- A 19-inch rack bay needs an M6 thread behind every hole of its front posts, so that units can be fitted at any height.
- The post's front flange is 2 mm steel. It has 30 square holes of 9.5 mm for ten height units of 44.45 mm. In each unit they lie at the middle and 15.875 mm above and below it.
- The holes' centre line runs 29.75 mm from the post's outer corner; the flange ends at 37 mm. The post is 446 mm tall.
- Panel screws are M6 x 16 and pass a 3 mm panel first.
- Rails carry the deep units. The screws hold the fronts and the shallow panels.
- The post is welded and powder coated.
- Yearly need: 48.

The post's 2 mm sheet is too thin for an M6 thread, and loose nuts in thirty square holes are slow to fit and easy to drop into the machine. One bar welded behind the flange gives all the threads at once.

I saw it from 12 x 6 mm flat bar in S235, which welds to the post without trouble. Twelve millimetres covers the 9.5 mm holes with 1.25 mm to spare on each side, and ends 1.25 mm short of the flange's edge. Six millimetres gives a thread as long as the screw's diameter; an M6 x 16 screw still comes out 5 mm behind.

The length is ten units, 444.5 mm, so it fits the 446 mm post. The thirty through holes follow the rack pattern and are drilled and tapped before welding. Silicone plugs must fill the threads while the post is powder coated, or the screws will jam in them.

The part in OpenSCAD (millimetres):

```openscad
// Tapped strip. Behind a front post's holes (rack 19)

$fn = 96;
eps = 0.01;

U = 44.45;
width = 12;
t = 6;
hole_d = 6;

function row(count, pitch, middle = 0) =
    [for (k = [0 : count - 1]) middle + (k - (count - 1) / 2) * pitch];

RACK_POST_HOLES = [for (unit = row(10, U)) for (z = row(3, 15.875, unit)) z];

difference() {
    translate([0, -width / 2, -5 * U])
        cube([t, width, 10 * U]);

    for (z = RACK_POST_HOLES)
        translate([-eps, 0, z])
            rotate([0, 90, 0])
                cylinder(d = hole_d, h = t + 2 * eps);
}
```
